A plastic clamp on a towed instrument is closed by an M6 socket screw with a 10 mm head, but its grip must come from a rubber washer and not from the screw's torque. This part lets the screw be tightened to 4 N·m against metal while the rubber, 14 mm across and 5 mm thick, is squeezed to 3.8 mm. With the clamp closed, the plastic measures 21.4 mm from the nut's seat to the rubber's seat. The hole through it is 7.9 mm and the recess round the rubber 16 mm. It lies in sea water; 160 are needed a year.

The length follows from the stack: 21.4 mm of plastic and 3.8 mm of rubber make 25.2 mm from flange to end, where the nut comes up hard. The tube is 7.7 mm outside, free in its hole, and 6.1 mm inside, close round the screw. The flange is 14 mm across, to cover the rubber, and 1.5 mm thick.

It is turned from bright 316 bar, parted off and faced on the flange. At 4 N·m the screw pulls about 4 / (0.2 × 0.006) = 3.3 kN. The end ring is 7.5 mm across after its 0.1 mm edge break, and the nut's countersink may be as wide as 6.75 mm, so as little as 8.4 mm² bears and sees about 400 MPa. That is twice the yield of annealed 316, so the bar must be cold-drawn to a yield of at least 450 MPa and the torque kept. A larger edge break would cost bearing area. The bore has a 0.5 mm lead at the flange for the screw.

CAD program (build123d, mm):

```python
"""Clamp sleeve. Its origin is the flange's underside. It is washer and stop for the clamp's screw"""

from build123d import *

LEAD = 0.5  # usual lead-in chamfer
CLAMP_SLEEVE_D, CLAMP_SLEEVE_BORE, CLAMP_SLEEVE_L, CLAMP_FLANGE_D, CLAMP_FLANGE_T, CLAMP_EDGE = 7.7, 6.1, 25.2, 14, 1.5, 0.1


def half_section(*points):
    """The half section of a round piece, from points (place along its axis, radius)."""
    with BuildSketch(mode=Mode.PRIVATE) as section:
        Polygon(*points, align=None)
    return section.sketch


bore, tube, flange, edge = CLAMP_SLEEVE_BORE / 2, CLAMP_SLEEVE_D / 2, CLAMP_FLANGE_D / 2, CLAMP_EDGE
with BuildPart() as sleeve:
    revolve(Plane.ZX * half_section((-CLAMP_SLEEVE_L, bore), (-CLAMP_SLEEVE_L, tube - edge), (edge - CLAMP_SLEEVE_L, tube), (0, tube), (0, flange - edge), (edge, flange),
                                    (CLAMP_FLANGE_T - edge, flange), (CLAMP_FLANGE_T, flange - edge), (CLAMP_FLANGE_T, bore + LEAD), (CLAMP_FLANGE_T - LEAD, bore)), Axis.Z)

result = sleeve.part
```
